- Links a foot-turned lever to one swinging leg of a patient lift; two in each lift, 4,800 a year.
- At each end sits a bought rod end with a female M6 thread, 12 deep. Its ball's centre is 30 mm from the mouth of that thread.
- The two balls' centres must be 213.3 mm apart, and adjustable at assembly to square up the legs. A lock nut 3 thick goes behind each rod end.
- Load: push or pull. The pedal gives 68 N m, and the lever's working arm shrinks to about 22 mm with the legs wide. If this rod's own leg jams while the other swings free, this rod takes all of it, 3 kN.
- The rod tilts freely on its balls as the leg swings.
- It works inside a closed base, out of the wet.

A 3 kN push on a slender rod is a buckling case first. Between balls 213 mm apart, a plain 6 mm rod would buckle at about 2.8 kN, which is too little. At 8 mm the figure is about 9 kN, so the middle is 8 mm and only the ends come down to 6 for the M6 threads. The thread then sees 3,000 / 20.1 = 149 MPa, which free-cutting steel bears easily. It also threads cleanly on the lathe. Zinc plating is enough inside the base.

With 10 mm screwed into each rod end, the length is 213.3 - 2 x (30 - 10) = 173.3 mm. Each end is 6 mm in diameter for 21 mm. That takes the 10 mm, the lock nut, and some travel for adjustment. A short cone joins the two diameters, and a chamfer starts each thread.

The part in build123d (millimetres):

```python
"""Tie rod."""

import math
from build123d import *

SIDES = (-1, 1)  # right, left
BASE_HALF = 275
LOBE_R = 38
LEG_PIVOT, LEG_Z = (305, BASE_HALF - LOBE_R), 82
LEG_TOE_IN = 1
TIE_ARM = 100
MECH_Z = 75
HUB_FACE = 178
LINK_T = 8
LINK_R = 34
LINK_CLOSED = -52
BALL_W, BALL_SPACER, ROD_END_L, ROD_IN = 9, 3, 30, 10  # rod ends to ISO 12240-4, M6
sin, cos, tan = (lambda a, f=f: f(math.radians(a)) for f in (math.sin, math.cos, math.tan))


def rounded(corners):
    """A face from its corners (x, y) or (x, y, radius)."""
    points, edges = [Vector(c[0], c[1]) for c in corners], []
    ends = []
    for k, corner in enumerate(corners):
        p, radius = points[k], corner[2] if len(corner) > 2 else 0
        u, v = (points[k - 1] - p).normalized(), (points[(k + 1) % len(points)] - p).normalized()
        half = u.get_angle(v) / 2
        reach = radius / tan(half)
        ends.append((p + u * reach, p + (u + v).normalized() * (radius / sin(half) - radius) if radius else None, p + v * reach))
    for (start, middle, end), following in zip(ends, ends[1:] + ends[:1]):
        if middle is not None:
            edges.append(Edge.make_three_point_arc(start, middle, end))
        if (following[0] - end).length > 1e-5:
            edges.append(Edge.make_line(end, following[0]))
    face = Face(Wire(edges))
    return face if face.normal_at().Z > 0 else -face


def half_section(steps):
    """The sketch of a turned piece from its (diameter, z) or (diameter, z, radius)."""
    return Plane.XZ * rounded([(s[0] / 2, *s[1:]) for s in steps])


def on(place, x, y, z):
    """A point of that frame, in the product's coordinates."""
    return (place * Pos(x, y, z)).position


X = Vector(1, 0, 0)
Y = Vector(0, 1, 0)
MECH = Plane((0, 0, MECH_Z), x_dir=Y, z_dir=X).location
LINK = MECH * Rot(0, 0, LINK_CLOSED)
LEG = {side: Pos(LEG_PIVOT[0], side * LEG_PIVOT[1], LEG_Z) * Rot(0, 0, -side * LEG_TOE_IN) for side in SIDES}
LINK_BALL = {side: on(LINK, 0, side * LINK_R, HUB_FACE + LINK_T + BALL_SPACER + BALL_W / 2) for side in SIDES}
LEG_BALL = {side: on(LEG[side], -TIE_ARM, 0, MECH_Z - LEG_Z) for side in SIDES}
TIE_ROD_L = (LEG_BALL[1] - LINK_BALL[1]).length - 2 * (ROD_END_L - ROD_IN)
TIE_THREAD = 18
TIE_ROD = [(0, 0), (4.4, 0), (6, 0.8), (6, TIE_THREAD + 3), (8, TIE_THREAD + 4), (8, TIE_ROD_L - TIE_THREAD - 4),
           (6, TIE_ROD_L - TIE_THREAD - 3), (6, TIE_ROD_L - 0.8), (4.4, TIE_ROD_L), (0, TIE_ROD_L)]

with BuildPart() as tie:
    revolve(half_section(TIE_ROD), Axis.Z)

result = tie.part
```
